- Turns a toy's head. It carries two magnets over a fixed coil and swings 20 degrees each way on a fixed pin.
- Datum: neck axis at the head's lower rim; "deep" is into the body.
- Pin: hardened steel, 1.5 mm, its tip 6.3 mm deep. It rises from a plate 15.9 deep.
- Coil: top face 12.9 mm deep, its edge 2.7 mm from the axis.
- Magnets: 6 x 3 mm discs, lower faces 12.4 deep, centred 7.5 mm from the axis and 28 degrees to each side of the nape.
- A fixed tube of 5.5 mm bore surrounds the axis, down to 8.2 deep.
- Head: a slot 4 mm wide, closed 2 mm from the axis on the nape side, from 1.6 deep to 1.5 above the rim. A 2 mm tapping screw on the axis reaches 6.4 mm below the slot's top.
- Drive: about 0.3 mN m, so friction must be tiny.
- Needed: 300,000 a year.

With 0.3 mN m to spend, friction comes first. Acetal runs easily on hardened steel, and the thin pin keeps the friction's lever short. The bore is 1.6 mm and blind, so the rotor rests on the pin's tip and stays 0.3 mm off the plate. It is 9.3 mm long, which holds the tilt from 0.1 mm of play to about 0.6 degrees. Round it is a sleeve of only 3.4 mm, which passes the coil with 1 mm to spare.

A paddle from 8.5 to 12.1 mm deep has two pockets of 5.9 mm, so the 6 mm magnets press in. They stand 0.3 mm proud and are the nearest thing to the coil. A 2 mm hole behind each lets in glue.

Above the paddle a shaft of about 4.8 mm runs up through the tube. Three flats at its top fit the head's slot and carry the torque, so the screw only clamps. Its 1.6 mm pilot is 6.9 mm deep and ends 0.9 mm short of the bearing. All of it is one injection moulding.

The model, in CadQuery:

```python
"""Neck rotor."""

import math
import cadquery as cq

DRAFT = 0.7
RIB = 1.0
PLAY = 0.1  # how far the bore's cut runs on past its mouth
LEAD_IN = 0.4  # chamfer at the bore's mouth; the shaft's top has 0.15 less
FRAME_S = -15.9
NECK_PIN_D = 1.5
NECK_PIN_TIP = -6.3
NECK_PLAY = 0.1
ROTOR_D, ROTOR_FLAT, ROTOR_SLEEVE_D, ROTOR_TOP, END_PLAY = 4.8, 2, 3.4, 1.5, 0.3
HUB_L = 1.6
ROTOR_PILOT_D = 1.6
PADDLE_S, GLUE_HOLE_D = (-12.1, -8.5), 2
NECK_COIL = (11, 6, 3)
NECK_MAGNET, MAGNET_R, MAGNET_ANGLE, AIR_GAP = (6, 3), 7.5, 28, 0.5
tan = lambda degrees: math.tan(math.radians(degrees))


def post(start, end, d, draft=DRAFT):
    """A round post or hole on the z axis, d across at its start, that widens toward its end."""
    length = abs(end - start)
    return cq.Solid.makeCone(d / 2, d / 2 + length * tan(draft), length, cq.Vector(0, 0, start), cq.Vector(0, 0, end - start))


MAGNETS = [(MAGNET_R * math.cos(math.radians(MAGNET_ANGLE)), side * MAGNET_R * math.sin(math.radians(MAGNET_ANGLE))) for side in (1, -1)]
MAGNET_S = FRAME_S + NECK_COIL[2] + AIR_GAP

low, high = PADDLE_S
mouth = FRAME_S + END_PLAY

outline = (
    cq.Sketch()
    .circle(ROTOR_D / 2 + RIB)
    .push(MAGNETS)
    .circle(NECK_MAGNET[0] / 2 + RIB)
    .reset()
    .polygon([(0, -2), *MAGNETS[::-1], (0, 2), (0, -2)])
    .push(MAGNETS)
    .circle(GLUE_HOLE_D / 2, mode="s")
    .reset()
    .clean()
)
rotor = cq.Workplane("XY", origin=(0, 0, low)).placeSketch(outline).extrude(high - low)
rotor = rotor.faces(">Z").edges("%CIRCLE").edges(cq.selectors.RadiusNthSelector(-1)).fillet(RIB)  # clears the toy's body at full swing
rotor = rotor.union(post(mouth, low, ROTOR_SLEEVE_D)).union(post(ROTOR_TOP, high, ROTOR_D, 0.5))

# three flats for the head
flats_l = ROTOR_TOP + HUB_L + 1
grown = 2 * flats_l * tan(0.5)
flats = (
    cq.Workplane("XY", origin=((ROTOR_FLAT - ROTOR_D) / 2, 0, ROTOR_TOP))
    .rect(ROTOR_D + ROTOR_FLAT, 2 * ROTOR_FLAT)
    .workplane(offset=-flats_l)
    .rect(ROTOR_D + ROTOR_FLAT + grown, 2 * ROTOR_FLAT + grown)
    .loft(ruled=True)
)
around = cq.Workplane("XY", origin=(0, 0, ROTOR_TOP)).circle((ROTOR_D + 1) / 2).extrude(-(ROTOR_TOP + HUB_L + 0.4))
rotor = rotor.cut(around.cut(flats))
rotor = rotor.faces(">Z").edges().chamfer(LEAD_IN - 0.15)

bore_d = NECK_PIN_D + NECK_PLAY
bore = (
    cq.Workplane("XY", origin=(0, 0, NECK_PIN_TIP))
    .circle(bore_d / 2)
    .extrude(mouth - PLAY - NECK_PIN_TIP)
    .union(post(mouth + LEAD_IN, mouth - PLAY, bore_d, 40))
)
pilot = cq.Workplane("XY", origin=(0, 0, ROTOR_TOP)).circle(ROTOR_PILOT_D / 2).extrude(NECK_PIN_TIP + 0.9 - ROTOR_TOP)
pockets = (
    cq.Workplane("XY", origin=(0, 0, low))
    .pushPoints(MAGNETS)
    .circle((NECK_MAGNET[0] - 0.1) / 2)
    .extrude(MAGNET_S + NECK_MAGNET[1] - low)
)

result = rotor.cut(bore).cut(pilot).cut(pockets)
```
